At the top of a pleated lampshade, raw cloth edges, a film cone and a wire hoop meet, and something has to cover them neatly inside and out and tie them together, on 12,000 shades a year. With the rim as zero height, the film's outside is at 72 mm radius, it is 0.3 mm thick and widens downwards by 15.2 degrees; the pleats stand 2.4 mm out from it, and the hoop, 2.5 mm wire at a mean radius of 70.7 mm, lies inside with its top at the rim. Three 4 mm spokes are welded under the hoop, 120 degrees apart, the shade is cream, and the bulb warms it.

The cover has to follow a ring whose radius runs from 69 mm inside the hoop to 77 mm over the pleats, 12% more. Straight-cut tape would pucker there. Bias-cut cloth, 0.3 mm thick, stretches to it, so the binding is a bias tape in the shade's colour, drawn over the rim as it is wound on and glued.

It starts 10 mm down the inside of the film, goes under and round the hoop, over the rim, and ends 10 mm down the pleats. This shuts the hoop in and hides the cut edges, with enough width on each side for the glue.

Only the spokes are in its way. The tape is snipped under the hoop in three places, each 3.5 mm across. Only the top of the round spoke reaches into the cloth, where it is about 2.5 mm wide, so the snip clears it by about 0.5 mm on each side, and the spoke's full 4 mm width hides these gaps from below.

The part in CadQuery (millimetres):

```python
"""Top binding."""

from math import copysign, hypot, tan
import cadquery as cq

SHADE_H = 167
TOP_R = 72
MOUTH_R = 117.5
BINDING_W = 10
LINER_T, CLOTH_T, PLEAT_DEPTH = 0.3, 0.3, 2.4
WIRE_D = 2.5
SPOKES = 3
SNIP_D = 3.5
FLARE = (MOUTH_R - TOP_R) / SHADE_H
TOP_HOOP_R = TOP_R + FLARE * WIRE_D / 2 - (LINER_T + WIRE_D / 2) * hypot(1, FLARE)


def rounded_line(sketch, points, radii):
    """Draw on from the first point to the last, with a radius at each corner between."""
    for a, p, b, r in zip(points, points[1:], points[2:], radii):
        before, after = (p - a).normalized(), (b - p).normalized()
        setback = r * tan(before.getAngle(after) / 2)
        start, end = p - before * setback, p + after * setback
        sketch = sketch.lineTo(start.x, start.y).tangentArcPoint((end.x, end.y), relative=False)
    return sketch.lineTo(points[-1].x, points[-1].y)


def wall(thickness, corners):
    """Section of a sheet that lies to the right of a line of (x, y, radius) corners."""
    near, radii = [cq.Vector(*c[:2]) for c in corners], [c[2] for c in corners[1:-1]]
    along = [(b - a).normalized() for a, b in zip(near, near[1:])]
    right = [cq.Vector(d.y, -d.x) for d in along]
    far = [p + (n + m) * (thickness / (1 + n.dot(m))) for p, n, m in zip(near, right[:1] + right, right + right[-1:])]
    far_radii = [r + copysign(thickness, n.cross(m).z) for r, n, m in zip(radii, right, right[1:])]
    sketch = cq.Workplane("XZ").moveTo(near[0].x, near[0].y)
    sketch = rounded_line(sketch, near, radii).lineTo(far[-1].x, far[-1].y)
    return rounded_line(sketch, far[::-1], far_radii[::-1]).close()


def binding_line(radius, flare, hoop_r):  # the tape's lapped ends are drawn flush
    """Outside of a tape that runs up the liner, round the hoop, over the rim at z = 0 and down the pleats. It shuts the hoop in."""
    inside, outside = radius - (LINER_T + CLOTH_T) * hypot(1, flare), radius + PLEAT_DEPTH + CLOTH_T
    bead, under = hoop_r - WIRE_D / 2 - CLOTH_T, WIRE_D + CLOTH_T
    return [(inside + flare * BINDING_W, -BINDING_W), (inside + flare * under, -under, 0.2), (bead, -under, 1.5), (bead, CLOTH_T, 1.5),
            (outside - flare * CLOTH_T, CLOTH_T, 1), (outside + flare * BINDING_W, -BINDING_W)]


TOP_BINDING_LINE = binding_line(TOP_R, FLARE, TOP_HOOP_R)

# snipped where a spoke meets the hoop
snips = (
    cq.Workplane("XY", origin=(0, 0, -WIRE_D + CLOTH_T))
    .polarArray(TOP_HOOP_R, 0, 360, SPOKES)
    .circle(SNIP_D / 2)
    .extrude(-WIRE_D)
)

result = wall(CLOTH_T, TOP_BINDING_LINE).revolve(360, (0, 0, 0), (0, 1, 0)).cut(snips)
```
